A spraying drone needs a 16 L tank for farm chemicals that one gloved person lifts straight out, full. Take as datum the tank's centre at the level of the two beams that carry it. The beams are 268 mm apart and 46 mm wide; between them the airframe leaves 70 mm forward and 68 mm aft, and above them folded arms pass 190 mm to either side. In front each beam ramps up at 63°, from 62 mm forward of the datum. A self-closing valve screws on a 36 x 3 mm thread that ends 287 mm below the datum, on the centre line; the valve's stem reaches 21 mm lower. The filler's cap, with a 100 x 4 mm thread, has its top's centre 165 mm to the right, seen from the front, and 239 mm up, leaning 31° outward, and must admit an 80 mm funnel. A suction hose and meter need a recess 104 mm wide at its mouth, 76 mm at its floor and 25 mm deep in the lower front. Landings triple the weight; 15,000 a year.

HDPE resists the chemicals, and blow moulding makes a closed vessel with its handle and neck in one piece. The mould parts across the depth, and the wall is 2.4 mm.

The body is 130 mm deep, and its edges, rounded to 11 mm, clear the ramps by 2 mm. It is 258 mm wide between the beams and 366 mm above them, and the step between the two widths is the shoulder that rests on the beams, so no fastener has to be undone.

The filler is 95 mm inside and passes the funnel. The outlet is drilled to 25 mm. Flat walls would bulge, so a bead crosses the front and the back near the top, and four shallow recesses stiffen the flanks. Two hollow feet reach 27 mm below the outlet, 6 mm past the valve's stem, and hold back about 0.21 L. Feet of 15 mm would hold back only 0.15 L but end 6 mm short of the stem, and a full tank set down would stand on its valve, which may break or open and spill the chemicals. The 6 mm to spare allow for the floor of a full tank, which sags by an estimated 1 to 3 mm; the tank must still be set down on flat ground.

The hollow grip is 26 x 34 mm. With 170 N spread over its 134 mm it sees under 2 MPa. It leaves 24 mm for fingers, which is tight in a glove and needs a trial. The 16 L must be confirmed by filling the first tanks.

The part in build123d (millimetres):

```python
"""Tank. Here z = 0 lies 509 mm below the brief's datum, and the front faces -y."""

from math import radians, tan
from build123d import *

def oblong(length, width, radius=0, x=0, y=0):
    return [(x + i * length / 2, y + j * width / 2, radius) for i, j in ((1, -1), (1, 1), (-1, 1), (-1, -1))]


def pair(x, y):
    return [(x, y), (-x, y)]


CUT = Mode.SUBTRACT
DRAFT = 1.5
PIN_DRAFT = 0.6
REAR_Z = 481
FRAME_HALF = 28
BEAM_TOP = REAR_Z + FRAME_HALF
TANK_HALF = 65
TANK_WALL = 2.4
TANK_EDGE = 11
TANK_FLOOR = 238
TANK = [(129, TANK_FLOOR, 15), (129, BEAM_TOP, 2), (162, BEAM_TOP, 15), (183, 612, 30), (183, 707, 30), (-166, 707, 20), (-183, 688, 20), (-183, 612, 30), (-162, BEAM_TOP, 15), (-129, BEAM_TOP, 2), (-129, TANK_FLOOR, 15)]
HANDLE, HANDLE_HALF = [(-168, 668, 10), (-124, 668, 10), (-90, 731, 3), (44, 731, 3), (50, 672, 10), (84, 672, 10), (62, 757, 12), (-114, 757, 14), (-168, 690, 12)], 17
TANK_FEET, TANK_FOOT, TANK_PANELS, TANK_PANEL = 92, (34, 84, 9), [*pair(136, 305), *pair(136, 392)], (24, 62, 5)  # the feet end 6 mm below the valve's stem
TANK_CHANNEL, CHANNEL_FLOOR, TANK_BLEND = oblong(104, 320, 30, y=350), 40, 3
TANK_BEAD, BEAD_DEPTH = oblong(200, 16, 7, x=-45, y=672), 2.5
CAP_AT = (165, 748)
CAP_TILT = 31
CAP_WALL = 3
CAP_SEAL = 2
NECK_THREAD = 100
OUTLET_THREAD = 36
OUTLET_FOOT = 222
OUTLET_BORE = 25


def outline(corners, inset=0):
    """The face inside rounded corners, with every side moved in by inset."""
    points, bends = [Vector(c[0], c[1]) for c in corners], []
    for k, corner in enumerate(corners):
        come, go = (points[k] - points[k - 1]).normalized(), (points[(k + 1) % len(points)] - points[k]).normalized()
        tip = points[k] + Vector(-come.Y - go.Y, come.X + go.X) * (inset / (1 + come.dot(go)))
        radius = corner[2] if len(corner) > 2 else 0
        radius = radius and max(radius - (inset if come.cross(go).Z > 0 else -inset), 0.4)
        reach = radius * tan(radians(come.get_angle(go)) / 2)
        bends.append((tip - come * reach, come, tip + go * reach))
    edges = []
    for (start, way, end), (following, _, _) in zip(bends, bends[1:] + bends[:1]):
        if (end - start).length > 1e-6:
            edges.append(Edge.make_tangent_arc(start, way, end))
        edges.append(Edge.make_line(end, following))
    return Face(Wire(edges))


def skin(sections):
    """A solid ruled through (corners, height, inset)."""
    return Solid.make_loft([Pos(0, 0, z) * outline(corners, inset).outer_wire() for corners, z, inset in sections], ruled=True)


def block(corners, z0, z1, edge=0, inset=0, draft=DRAFT):
    """An outline drawn from z0 to z1, narrowing by the draft, with its far edge rounded."""
    if draft:
        solid = skin([(corners, z0, inset), (corners, z1, inset + abs(z1 - z0) * tan(radians(draft)))])
    else:
        solid = Solid.extrude(Pos(0, 0, z0) * outline(corners, inset), (0, 0, z1 - z0))
    return solid.fillet(edge, solid.edges().group_by(Axis.Z)[-1 if z1 > z0 else 0]) if edge else solid


def cushion(corners, half, edge=0, inset=0):
    """An outline drawn to both sides of a parting at z = 0."""
    return block(corners, 0, half, edge, inset).fuse(block(corners, 0, -half, edge, inset))


def turned(profile, inset=0):
    """A profile revolved about z."""
    return Solid.revolve(Plane.XZ * outline(profile, inset), 360, Axis.Z)


def peg(d, z0, z1, draft=PIN_DRAFT):
    """A boss or core pin, d across at z0 and narrowing toward z1."""
    return turned([(0, z0), (d / 2, z0), (d / 2 - abs(z1 - z0) * tan(radians(draft)), z1), (0, z1)])


def rod(d, z0, z1):
    return peg(d, z0, z1, 0)


def upright(solid):
    """What was drawn in x and y, stood up in x and z; its depth then runs toward -y."""
    return Plane.XZ * solid


def cap_frame():
    """In the tank: the middle of the cap's top, with z up its axis."""
    return Pos(CAP_AT[0], 0, CAP_AT[1]) * Rot(0, CAP_TILT, 0)


def tank_body(inset=0, neck=0):
    """The tank's outside, or with an inset the room in it; neck: how far the filler runs on past its rim."""
    outlet, sump = OUTLET_THREAD / 2 - inset, OUTLET_FOOT + 1.1 * inset
    growths = [upright(cushion(HANDLE, HANDLE_HALF - inset, 8 - inset, inset)),
               *(upright(cushion(oblong(*TANK_FOOT, x=x, y=z), 46 - inset, 6 - inset, inset)) for x, z in pair(TANK_FEET, TANK_FLOOR - 1)),
               cap_frame() * rod(NECK_THREAD - 2 * inset, -100, neck - CAP_WALL - CAP_SEAL)]
    with BuildPart() as body:
        add(upright(cushion(TANK, TANK_HALF - inset, TANK_EDGE - inset, inset)))
        for growth in growths:
            before = body.part
            add(growth)
            fillet(new_edges(before, growth, combined=body.part), TANK_BLEND + inset)
        add(turned([(0, sump), (outlet, sump, 3 - inset), (outlet, TANK_FLOOR - 1.5 + 0.7 * inset, 1 + inset), (outlet + 20, TANK_FLOOR + 4 + 0.7 * inset), (0, TANK_FLOOR + 9)]))
        add(upright(block(TANK_CHANNEL, TANK_HALF + 1 - inset, CHANNEL_FLOOR - inset, 8 + inset, -0.6 * inset, 28)), mode=CUT)  # room for the suction hose and the meter
        add([upright(block(TANK_BEAD, side * (TANK_HALF + 1 - inset), side * (TANK_HALF - BEAD_DEPTH - inset), 2, -0.4 * inset, 45)) for side in (1, -1)], mode=CUT)  # a bead across the front and the back
        add([upright(block(oblong(*TANK_PANEL, x=x, y=z), TANK_HALF + 1, 5 - inset, 2.5 + inset, -inset, 2)) for x, z in TANK_PANELS], mode=CUT)  # stiffening panels
    return body.part


with BuildPart() as tank:
    add(tank_body())
    add(tank_body(TANK_WALL, 1), mode=CUT)
    add(rod(OUTLET_BORE, OUTLET_FOOT, TANK_FLOOR), mode=CUT)

result = tank.part
```
